This plate is the chassis of a small indoor parcel rover; everything else is fixed to it. Two are needed a year. Positions are from its centre, x forward.

- Four motor brackets hang below, on the diagonals. Each has M3 bolts 232 and 254 mm out, 15 mm to either side of the diagonal.
- Each wheel pushes up with as much as 51 N, 330 mm out.
- Wheel hubs have screws and a pin 284 to 296 mm out on the diagonals, to be reached from above.
- Eight M4 posts stand on top at x = -172, 40, 82 and 184, y = ±108.
- Motor cables rise at x = 18 and -118, y = ±84, through rubber grommets for 18 mm holes.
- Two 20 mm battery straps pass through at x = 71 and 125, y = ±40.
- The front cover reaches x = 213 and must not be the first thing to hit a table leg between the wheels.
- Dry indoor use.

The plate has to take four overhung wheels and many holes, without tooling. Laser-cut 8 mm plywood does both.

At the outer bracket bolts the moment is 51 × 76 = 3.9 N m. The plate is about 103 mm wide there, or 90 mm less the two countersinks. That gives 3,900 / (90 × 8² / 6) = 4 MPa, which is low for plywood.

A 432 mm square puts the front edge at 216 mm, 3 mm beyond the cover. Its corners are cut back by 42 mm, so the edge lies 276 mm out on the diagonal. An uncut corner would reach 305 mm and hide the hub's screws.

The bracket holes are countersunk so that the bolt heads lie flush. Post holes are 4.5 mm for M4. The strap slots are 22 mm long, which leaves 2 mm for threading.

The part in FreeCAD (millimetres):

```python
"""Base."""

import FreeCAD as App
import Part
from FreeCAD import Vector


def corners(x_pitch, y_pitch, centre=(0, 0)):
    return [(centre[0] + i * x_pitch / 2, centre[1] + k * y_pitch / 2) for i in (-1, 1) for k in (-1, 1)]


def both_sides(points):
    return [(x, side * y) for x, y in points for side in SIDES]


SIDES = (-1, 1)  # right, left
PLY = 8  # set to the sheet in hand, and the slots follow
CLEAR = {2.5: 2.9, 3: 3.4, 4: 4.5}  # clearance hole by screw
SINK_M3 = 6.8  # countersink for ISO 10642 M3
BASE = 432
BASE_CHAMFER = 42
CARGO_FIXINGS = both_sides([(-172, 108), (40, 108)])
DECK_FIXINGS = both_sides([(82, 108), (184, 108)])
DRIVES = {"front right": -45, "front left": 45, "rear left": 135, "rear right": 225}
MOTOR_FACE = 270
BRACKET_HOLES = corners(22, 30, (-27, 0))
BATTERY, BATTERY_X = (46, 138, 25), 98
STRAP_W = 20
STRAP_Y = 40
GROMMET_HOLE = 18
GROMMETS = both_sides([(18, 84), (-118, 84)])
BRACKET_BOLTS = [tuple(App.Rotation(Vector(0, 0, 1), a).multVec(Vector(MOTOR_FACE + x, y, 0)))[:2] for a in DRIVES.values() for x, y in BRACKET_HOLES]
SPACERS = CARGO_FIXINGS + DECK_FIXINGS
STRAP_SLOTS = corners(BATTERY[0] + PLY, 2 * STRAP_Y, (BATTERY_X, 0))

half = BASE / 2
flat = half - BASE_CHAMFER
plan = [(half, -flat), (half, flat), (flat, half), (-flat, half),
        (-half, flat), (-half, -flat), (-flat, -half), (flat, -half)]
outline = Part.makePolygon([Vector(x, y, 0) for x, y in plan + plan[:1]])
base = Part.Face(outline).extrude(Vector(0, 0, PLY))

cuts = []
for points, diameter in ((SPACERS, CLEAR[4]), (GROMMETS, GROMMET_HOLE), (BRACKET_BOLTS, CLEAR[3])):
    cuts += [Part.makeCylinder(diameter / 2, PLY + 2, Vector(x, y, -1)) for x, y in points]
for x, y in STRAP_SLOTS:
    cuts.append(Part.makeBox(PLY, STRAP_W + 2, PLY + 2, Vector(x - PLY / 2, y - (STRAP_W + 2) / 2, -1)))
base = base.cut(cuts)

sink_depth = (SINK_M3 - CLEAR[3]) / 2  # 90 degree countersink
sinks = [Part.makeCone(CLEAR[3] / 2, SINK_M3 / 2, sink_depth, Vector(x, y, PLY - sink_depth)) for x, y in BRACKET_BOLTS]
base = base.cut(sinks)

result = base.removeSplitter()
Part.show(result)
```
